This piece is the core of a revolving head that carries six cutting tubes in a hand punch. Datum: its axis and middle plane.

- Two cheeks of the lever carry it: inner faces at ±5.25 mm, outer at ±7.25 mm, with 16.2 mm holes. They must not spread in use, and can be sprung apart once, at assembly.
- Six tubes, radial, every 60°. Shank 6.03 h6; above it a 90° cone widens to 7.8 mm and ends 13.75 mm from the axis. Shank and cone together are 6.8 mm long. Pulling off the work must not loosen a tube.
- Slugs arrive through the tubes and must fall out at the sides.
- A spring-loaded tooth, 0.8 mm thick, works on the lower face at radius 12.5 mm, 24° anticlockwise from a tube seen from above. It has a square front and a 35° ramp, and reaches 1.4 mm past the face.
- The tooth's leaf crosses below, 8.85 mm from the middle plane.
- Loads: 850 N along a tube; about 290 N on the tooth's front.
- Oiled at assembly; 100,000 a year.

Everything turns about one axis, so the hub is turned from S355 bar. The steel has to be ductile, because the tubes are pressed in and the collar ends are flared after fitting.

The body is 27.5 mm across and 10.1 mm wide, 0.2 mm short of each cheek. Collars of 16 mm run in the cheek holes, and their ends are flared to 17.8 mm, which keeps the cheeks from spreading. The flares clear the leaf by about 0.3 mm with the hub centred, and by about 0.1 mm at the end of its float.

Six reamed 6 mm seats, countersunk at 90°, take the shanks with interference and stop the cones at one height. The seats break into a 13 mm bore, open at both ends, where the slugs leave.

Six notches, 2.5 mm wide and 1.8 mm deep, lie between the seats. Their flanks run straight from radius 11.5 mm outward, so the tooth bears over its full thickness. At 290 N on 0.79 mm² the pressure is about 370 MPa, slightly above yield: a known weak spot.

CAD program (FreeCAD, mm):

```python
"""Hub. Its collars run in the cheeks, and their flared ends keep the cheeks from spreading."""

import FreeCAD as App
import Part
from FreeCAD import Vector

SHEET = 2
WIDTH = 14.5
HALF = WIDTH / 2
BORES = (2, 2.5, 3, 3.5, 4, 4.5)
TUBE_PITCH = 360 / len(BORES)
AIM = 100
FIRST_TUBE = AIM - TUBE_PITCH  # the second tube is at work
END_FLOAT = 0.2
HUB_D, HUB_HALF = 27.5, HALF - SHEET - END_FLOAT
HUB_BORE, MOUTH_D, MOUTH_DEEP = 13, 14.5, 3.5
COLLAR_D = 16
COLLAR_TOP = HALF + END_FLOAT
RIM_D, RIM_H, LIP_T = 17.8, 1.2, 0.5  # the flared end of a collar
SEAT_D, SEAT_DEEP = 6, 8.2  # countersunk for the conical shoulder of a tube
FLANGE_D = 7.8
PAWL_ANGLE = 304
NOTCH_W, NOTCH_DEEP, NOTCH_FROM = 2.5, 1.8, 11.5

ORIGIN = Vector(0, 0, 0)
X_AXIS = Vector(1, 0, 0)
Z_AXIS = Vector(0, 0, 1)

rim_top = COLLAR_TOP + RIM_H
profile = Part.makePolygon([
    Vector(x, 0, z) for x, z in [
        (HUB_BORE / 2, 0), (HUB_D / 2, 0), (HUB_D / 2, HUB_HALF), (COLLAR_D / 2, HUB_HALF),
        (COLLAR_D / 2, COLLAR_TOP), (RIM_D / 2, rim_top - LIP_T), (RIM_D / 2 - LIP_T, rim_top),
        (MOUTH_D / 2, COLLAR_TOP + LIP_T), (MOUTH_D / 2, COLLAR_TOP),
        (HUB_BORE / 2, COLLAR_TOP - MOUTH_DEEP), (HUB_BORE / 2, 0),
    ]
])
half_hub = Part.Face(profile).revolve(ORIGIN, Z_AXIS, 360)

# the crest of the rim and the inner corner of its lip
lip_edges = [
    e for e in half_hub.Edges
    if len(e.Vertexes) == 1
    and any(abs(e.Vertexes[0].Z - z) < 1e-4 for z in (rim_top, COLLAR_TOP + LIP_T))
]
half_hub = half_hub.makeFillet(LIP_T, lip_edges)
hub = half_hub.fuse(half_hub.mirror(ORIGIN, Z_AXIS))

notch_end = HUB_D - NOTCH_FROM  # clear of the hub
notch_sides = Part.makePolygon([
    Vector(NOTCH_FROM, -NOTCH_W / 2, -HUB_HALF),
    Vector(notch_end, -NOTCH_W / 2, -HUB_HALF),
    Vector(notch_end, NOTCH_W / 2, -HUB_HALF),
    Vector(NOTCH_FROM, NOTCH_W / 2, -HUB_HALF),
])
notch_root = Part.Arc(
    Vector(NOTCH_FROM, NOTCH_W / 2, -HUB_HALF),
    Vector(NOTCH_FROM - NOTCH_W / 2, 0, -HUB_HALF),
    Vector(NOTCH_FROM, -NOTCH_W / 2, -HUB_HALF),
).toShape()
notch = Part.Face(Part.Wire(notch_sides.Edges + [notch_root])).extrude(Vector(0, 0, NOTCH_DEEP))
for k in range(len(BORES)):
    hub = hub.cut(notch.rotated(ORIGIN, Z_AXIS, PAWL_ANGLE - FIRST_TUBE + k * TUBE_PITCH))

flare = (FLANGE_D - SEAT_D) / 2  # the cone runs on by as much outside the hub
seat_profile = Part.makePolygon([
    Vector(HUB_D / 2 - SEAT_DEEP, 0, 0),
    Vector(HUB_D / 2 - SEAT_DEEP, SEAT_D / 2, 0),
    Vector(HUB_D / 2 - flare, SEAT_D / 2, 0),
    Vector(HUB_D / 2 + flare, FLANGE_D / 2 + flare, 0),
    Vector(HUB_D / 2 + flare, 0, 0),
    Vector(HUB_D / 2 - SEAT_DEEP, 0, 0),
])
seat = Part.Face(seat_profile).revolve(ORIGIN, X_AXIS, 360)
for k in range(len(BORES)):
    hub = hub.cut(seat.rotated(ORIGIN, Z_AXIS, k * TUBE_PITCH))

result = hub
Part.show(result)
```
